- Interface between a gantry's vertical ram and the user's tool. Datum: ram axis, seen from the tool side.
- Ram end, 56 x 50 mm: M6 threads at x ±21.5, y ±18.5; two 6 mm pins at x 6, y ±19.5, standing 7 mm out.
- Tool: four M8 screws at x ±44, y ±15; two 6 mm pins at x -44 and x 39, y 0, so that it fits one way only.
- Behind the plate, a stop block lies against it on each side of the ram, from x 28 to 59, so nothing may come through there.
- Loads: 250 N of weight plus 1,070 N of pull; 540 N sideways.
- Tools are changed often; the ram joint is rarely opened.
- 300 a year, used indoors.

Tool position depends on two sets of pins, so all the holes are cut from the tool face in one clamping. The plate is milled from 6061-T6, 136 x 86 x 10.

Ten millimetres gives the M8 screws 1.25 diameters of thread. The threads go right through, but the stop blocks close them behind, so tool screws and pins may go no deeper than the plate. Strength isn't critical: 1,320 N on screws 22.5 mm outside the ram's makes about 14 MPa.

The ram's pins enter one round hole and one slot, so their pitch is free while the angle stays fixed. The tool's two pin holes are unequally far from the middle, which stops a tool from being fitted the wrong way round. A standard 6 mm dowel measures 6.004 to 6.012, so in two round 6.00 mm holes the pins would jam at each tool change, and nothing would free their 83 mm pitch. The hole at x -44 is therefore reamed to 6.03 mm, and the one at x 39 is a slot 8 mm long and 6.03 wide, lying along x. M6 heads are sunk 6.5 mm, so the tool lies flat on the face.

CAD program (FreeCAD, mm):

```python
"""Tool plate. Its face z = CAP_T takes the tool, whose screws and pins go no deeper than the plate: the bumper blocks stand on the far side."""

import FreeCAD as App
import Part
from FreeCAD import Vector


def grid(xs, ys):
    return [(x, y) for y in ys for x in xs]


def both(value):
    return (-value, value)


M6 = {"clear": 6.6, "seat": 11}
M8 = {"d": 8}
DOWEL_SLIP = 6.03  # 6 mm pins slip in and out by hand
PIN_SLOT = 8
EDGE = 0.5  # chamfer round the outlines of the milled plates
CORNER = 3  # chamfer on the plates' corners
RAM_END_SCREWS = grid(both(21.5), both(18.5))
RAM_DOWELS = grid([6], both(19.5))
CAP_L, CAP_W, CAP_T, CAP_SINK = 136, 86, 10, 6.5
TOOL_SCREWS, TOOL_DOWELS = grid(both(44), both(15)), [(-44, 0), (39, 0)]  # one pin is offset, so a tool fits one way


def hole(place, diameter):
    return Part.makeCylinder(diameter / 2, CAP_T, Vector(*place, 0))


def cap_seat(place, thread, sink):
    seat = Part.makeCylinder(thread["seat"] / 2, sink, Vector(*place, CAP_T - sink))
    return hole(place, thread["clear"]).fuse(seat)


def clipped(x0, x1, y0, y1, corner):
    """A rectangle with chamfered corners, anticlockwise."""
    c = corner
    return [(x0 + c, y0), (x1 - c, y0), (x1, y0 + c), (x1, y1 - c), (x1 - c, y1), (x0 + c, y1), (x0, y1 - c), (x0, y0 + c)]


def centred(length, width, corner):
    return clipped(-length / 2, length / 2, -width / 2, width / 2, corner)


def plate(outline, thickness):
    """A plate on z = 0 with the edges of both faces chamfered."""
    points = [Vector(x, y, 0) for x, y in outline]
    blank = Part.Face(Part.makePolygon(points + points[:1])).extrude(Vector(0, 0, thickness))
    levels = [e for e in blank.Edges if abs(e.CenterOfMass.z - thickness / 2) > thickness / 4]
    return blank.makeChamfer(EDGE, levels)


def pin_slot(place, angle):
    r = DOWEL_SLIP / 2
    h = PIN_SLOT / 2 - r
    outline = Part.Wire([
        Part.LineSegment(Vector(-h, -r, 0), Vector(h, -r, 0)).toShape(),
        Part.Arc(Vector(h, -r, 0), Vector(h + r, 0, 0), Vector(h, r, 0)).toShape(),
        Part.LineSegment(Vector(h, r, 0), Vector(-h, r, 0)).toShape(),
        Part.Arc(Vector(-h, r, 0), Vector(-h - r, 0, 0), Vector(-h, -r, 0)).toShape(),
    ])
    slot = Part.Face(outline).extrude(Vector(0, 0, CAP_T))
    slot.rotate(Vector(0, 0, 0), Vector(0, 0, 1), angle)
    slot.translate(Vector(*place, 0))
    return slot


CAP_OUTLINE = centred(CAP_L, CAP_W, CORNER)
TOOL_RAM_DOWELS = [(x, -y) for x, y in RAM_DOWELS]

cuts = [cap_seat(p, M6, CAP_SINK) for p in RAM_END_SCREWS]
cuts += [hole(p, M8["d"]) for p in TOOL_SCREWS]
cuts += [hole(p, DOWEL_SLIP) for p in TOOL_DOWELS[:1] + TOOL_RAM_DOWELS[:1]]
# The second pin of each pair stands in a slot, so that their pitch is free
cuts += [pin_slot(TOOL_DOWELS[1], 0), pin_slot(TOOL_RAM_DOWELS[1], 90)]

tool = plate(CAP_OUTLINE, CAP_T).cut(cuts)

result = tool
Part.show(result)
```
